This part pushes one staple off a glued strip and through ten sheets, with up to 150 N. Heights are from the arm's underside, at rest. Staple crowns are 9.4 mm wide and 0.5 mm deep, with their tops at 6.3 mm; the next staple touches the first from behind and must stay where it is. The way out is 9.7 mm wide and 0.55 to 0.6 mm deep. The part hangs from a round stem, 5.5 mm in diameter, whose foot is at 14.3 mm. A slit 0.7 mm wide runs up the stem to a root at 23 mm, and a 2 mm pin crosses it at 20.3 mm. The stem travels 7.3 mm down and may lean slightly. A stapler has one, so 200,000 a year.

An edge that shears staples must be hard and flat, so it is blanked from hardened spring strip, 0.4 mm thick, and bevelled by grinding.

The lower part is 9.4 mm wide, to press the whole crown. A 5 mm neck goes up the slit to its root, which does the driving. The pin's hole is 2.3 mm, so the pin only lifts the blade and the neck floats when the stem leans. At the hole the section is (5 − 2.3) × 0.4 = 1.08 mm², and 150 N gives 139 MPa.

The edge sits at 7.0 mm, or 6.85 mm when the blade hangs on its pin, still 0.55 mm above the crown.

A 15° bevel on the rear face leaves a land of 0.3 mm, which keeps the edge off the second staple. The shoulders stop 0.5 mm below the stem's foot, so they take no load.

The model, in OpenSCAD:

```openscad
// Blade. Floats in the stem's slit, whose root drives it; the stop pin only lifts it. The rear bevel clears the next staple.

$fn = 96;

CROWN = 9.4;
STOP_Z = 20.3;
SLIT_TOP = 23;
BLADE_T = 0.4;
BLADE_Z = 7;
BLADE_SHOULDER = 13.8;
BLADE_NECK = 5;
BLADE_HOLE = 2.3;
BLADE_CORNER = 0.2;
BLADE_LAND = 0.3;
BLADE_BEVEL = 15;

eps = 0.01;

outline = [
    [-CROWN / 2, BLADE_Z],
    [CROWN / 2, BLADE_Z],
    [CROWN / 2, BLADE_SHOULDER],
    [BLADE_NECK / 2, BLADE_SHOULDER],
    [BLADE_NECK / 2, SLIT_TOP],
    [-BLADE_NECK / 2, SLIT_TOP],
    [-BLADE_NECK / 2, BLADE_SHOULDER],
    [-CROWN / 2, BLADE_SHOULDER],
];

module blade() {
    linear_extrude(BLADE_T)
        offset(r = BLADE_CORNER)
            offset(r = -2 * BLADE_CORNER)
                offset(delta = BLADE_CORNER)
                    polygon(outline);
}

module hole() {
    translate([0, STOP_Z, -eps])
        cylinder(d = BLADE_HOLE, h = BLADE_T + 2 * eps);
}

module bevel() {
    rotate([90, 0, 90])
        linear_extrude(2 * CROWN, center = true)
            polygon([
                [BLADE_Z - eps, BLADE_LAND - eps * tan(BLADE_BEVEL)],
                [BLADE_Z + (BLADE_T + eps - BLADE_LAND) / tan(BLADE_BEVEL), BLADE_T + eps],
                [BLADE_Z - eps, BLADE_T + eps],
            ]);
}

difference() {
    blade();
    hole();
    bevel();
}
```
